Four sealed batteries stand in a row in the bottom of an underwater vehicle's hull. The tray keeps them from sliding; a separate bar holds them down.

- Batteries: each 165 wide, 125 long and 175 high, 9 kg. They stand on a 4 mm rubber mat.
- Hull: four bosses with M6 threads. From the middle of the row, in mm, they lie at x ±64, y −121 and +124.
- Room: 516 mm lengthwise between two rod bosses; 193 mm across between the hull's ribs.
- Load: a knock of 3 g in any level direction.
- Dry air, with some battery gas.
- Batteries are lifted out from above with gloves on.
- 12 trays a year.

A shallow open box is enough, since the bar deals with lifting. I cut and fold it from 3 mm 5052 sheet, which bends without cracking and needs no tooling at twelve a year.

Inside it measures 166 × 502 mm, half a millimetre per battery lengthwise and 1 mm across in all. Outside it is 172 × 508 mm and clears the rod bosses by 4 mm at each end.

The walls are 40 mm high, so most of each battery stays free to grip. The worst case is the whole row sliding endways: 36 kg × 3 g = 1,060 N on one end wall. The batteries' centre of mass is about 95 mm up, so at worst they lean on the wall's top edge, 38.5 mm above the middle of the floor sheet. That wall is 145 mm wide and bends to 40,800 / 217 = 188 MPa, just under the 193 MPa at which 5052-H32 typically yields. Sheet that only reaches the guaranteed 160 MPa may take a slight set, but the wall folds over only at 1.5 × 160 = 240 MPa, so it still holds the row. The sheet must be H32, since soft 5052 would fold.

The corners stay open, which saves four welds. The M6 screws go through 6.6 mm holes, with low heads that fit within the mat's thickness.

The part in CadQuery (millimetres):

```python
"""Battery tray."""

import cadquery as cq

KEEL_BOSS_X = 64
KEEL_BOSS_Y = (635, 880)
SHEET = 3
BATTERY, BATTERIES, BATTERY_Y, BATTERY_GAP = (165, 125, 175), 4, 756, 0.5
TRAY_H = 40
BEND_RADIUS = {3: 4, 4: 5, 5: 7, 6: 9}  # inside, by the sheet's thickness
SIDES = (-1, 1)  # starboard, port
KEEL_BOSS_AT = [(s * KEEL_BOSS_X, y) for s in SIDES for y in KEEL_BOSS_Y]


def folded(plane, half, thickness=SHEET):
    """The section of a sheet bent up at both sides, from half the width between its middle lines."""
    inner, outer = half - thickness / 2, half + thickness / 2
    inside = BEND_RADIUS[thickness]
    outside = inside + thickness
    return (
        cq.Workplane(plane)
        .moveTo(-outer, TRAY_H)
        .lineTo(-outer, outside)
        .tangentArcPoint((outside, -outside))
        .lineTo(outer - outside, 0)
        .tangentArcPoint((outside, outside))
        .lineTo(outer, TRAY_H)
        .lineTo(inner, TRAY_H)
        .lineTo(inner, outside)
        .tangentArcPoint((-inside, -inside))
        .lineTo(inside - inner, thickness)
        .tangentArcPoint((-inside, inside))
        .lineTo(-inner, TRAY_H)
        .close()
    )


PACK_L = BATTERIES * (BATTERY[1] + BATTERY_GAP)
TRAY_SCREW_AT = [(x, y - BATTERY_Y) for x, y in KEEL_BOSS_AT]


def make_battery_tray():
    side, end = BATTERY[0] / 2 + BATTERY_GAP + SHEET / 2, PACK_L / 2 + SHEET / 2
    sides = folded("XZ", side).extrude(end - 4 * SHEET, both=True)
    ends = folded("YZ", end).extrude(side - 4 * SHEET, both=True)
    screws = cq.Workplane("XY").pushPoints(TRAY_SCREW_AT).circle(6.6 / 2).extrude(SHEET + 0.5, both=True)
    return sides.union(ends).cut(screws)


result = make_battery_tray()
```
